Where a robot's harness leaves its turning head, it must be tied down before it loops back to the moving arm. Please design the support.

It stands on a level machined pad with two M6 threads, 22 mm apart fore and aft. Their midpoint is the datum. The harness is 50 mm thick and runs rearward past the support, its centre about 160 mm above the pad, 70 mm to the right and 29 mm forward of the datum. Two cable ties, side by side, hold it there.

The loop swings each time the arm moves, so allow 100 N at the harness in any direction, many times over. Indoors, with splashes. Yearly need: 400.

One upright plate with a folded foot reaches the harness with a single bend. I use 6 mm S355, laser cut, bent across the rolling direction to a 10 mm inside radius and powder-coated.

The foot is 46 mm wide, with two 6.6 mm holes. The upright's right face stands 45 mm right of the screws, where it touches the harness: 70 - 25 = 45 mm. Its top widens forward, because the ties stand ahead of the foot's centre, and ends 12 mm past the front tie's holes, since more plate would only rub the harness.

Each tie has a pair of 6.6 mm holes, one above the other and 58 mm apart, which spans the 50 mm harness. The pairs are 15 mm apart, so that the two ties share the load and keep the harness from pivoting.

The face has to touch the harness, because ties only pull. With the upright just 28 mm right of the screws, the harness's near side would be 45 - 28 = 17 mm off the face: tight ties would drag it 17 mm to the left, and slack ones would let it swing. The upright's edges and tie holes are ground round before coating, so that they cut neither the harness nor the ties.

The weak place is the foot at its screw holes, where 33 mm of width is left. The longest lever, from the screws straight to the harness, is √(160² + 70²) = 175 mm, and the section there is 33 x 6² / 6 = 198 mm³, so 100 N square to it gives 17,500 N mm / 198 mm³ = 88 MPa. That is a quarter of the yield strength, but the constant swinging asks for more: beside a hole, rolled S355 bears only about 110 MPa to and fro without end (half its tensile strength of 470 MPa, less a fifth for the rolled skin, divided by 1.7 for the hole).

The foot thus stays a fifth below what is allowed. That is why the plate is 6 mm thick: at 5 mm the section at the holes would be only 33 x 5² / 6 = 137 mm³, and the stress 17,500 / 137 = 128 MPa, about 16% over.

The model, in CadQuery:

```python
"""Tie plate. x points forward, y left and z up. The datum, midway between the two threads on the pad, lies at (-201, 6, 292)."""

import math
import cadquery as cq

TIE_PLATE_SCREWS, TIE_PLATE_Z = [(-212, 6), (-190, 6)], 292
STRUT_THICK = 6
STRUT_RADIUS = 10
STRUT_ROOM = STRUT_RADIUS + STRUT_THICK
TIE_PLATE_Y, TIE_PLATE_LOW, TIE_XS, TIE_ZS = -39, TIE_PLATE_Z + STRUT_ROOM, (-180, -165), (420, 478)  # the upright's right face touches the harness
HOLE = 6.6
FOOT_END = 19

# upright: corners (x, z) or (x, z, radius)
corners = [(-224, TIE_PLATE_LOW), (-178, TIE_PLATE_LOW), (-178, 338, 4), (-153, 350, 4), (-153, 494, 6), (-215, 494, 6),
           (-215, 440, 4), (-228, 404, 6), (-228, 358, 6), (-224, 352)]
upright = (
    cq.Workplane("XZ", origin=(0, TIE_PLATE_Y + STRUT_THICK, 0))
    .polyline([c[:2] for c in corners]).close()
    .pushPoints([(x, z) for x in TIE_XS for z in TIE_ZS]).circle(HOLE / 2)
    .extrude(STRUT_THICK)
)
for radius in (4, 6):
    upright = (
        upright.edges("|Y")
        .filter(lambda e: (round(e.Center().x), round(e.Center().z), radius) in corners)
        .fillet(radius)
    )

# bend and foot, drawn from the side
bend_y = TIE_PLATE_Y + STRUT_ROOM
diagonal = math.sqrt(0.5)
foot = (
    cq.Workplane("YZ", origin=(-224, 0, 0))
    .moveTo(TIE_PLATE_Y, TIE_PLATE_LOW)
    .threePointArc((bend_y - STRUT_ROOM * diagonal, TIE_PLATE_LOW - STRUT_ROOM * diagonal), (bend_y, TIE_PLATE_Z))
    .lineTo(FOOT_END, TIE_PLATE_Z)
    .lineTo(FOOT_END, TIE_PLATE_Z + STRUT_THICK)
    .lineTo(bend_y, TIE_PLATE_Z + STRUT_THICK)
    .threePointArc((bend_y - STRUT_RADIUS * diagonal, TIE_PLATE_LOW - STRUT_RADIUS * diagonal),
                   (TIE_PLATE_Y + STRUT_THICK, TIE_PLATE_LOW))
    .close()
    .extrude(46)
    .edges("|Z and >Y").fillet(5)
)
screw_holes = (
    cq.Workplane("XY", origin=(0, 0, TIE_PLATE_Z))
    .pushPoints(TIE_PLATE_SCREWS).circle(HOLE / 2)
    .extrude(STRUT_THICK)
)

result = upright.union(foot.cut(screw_holes))
```
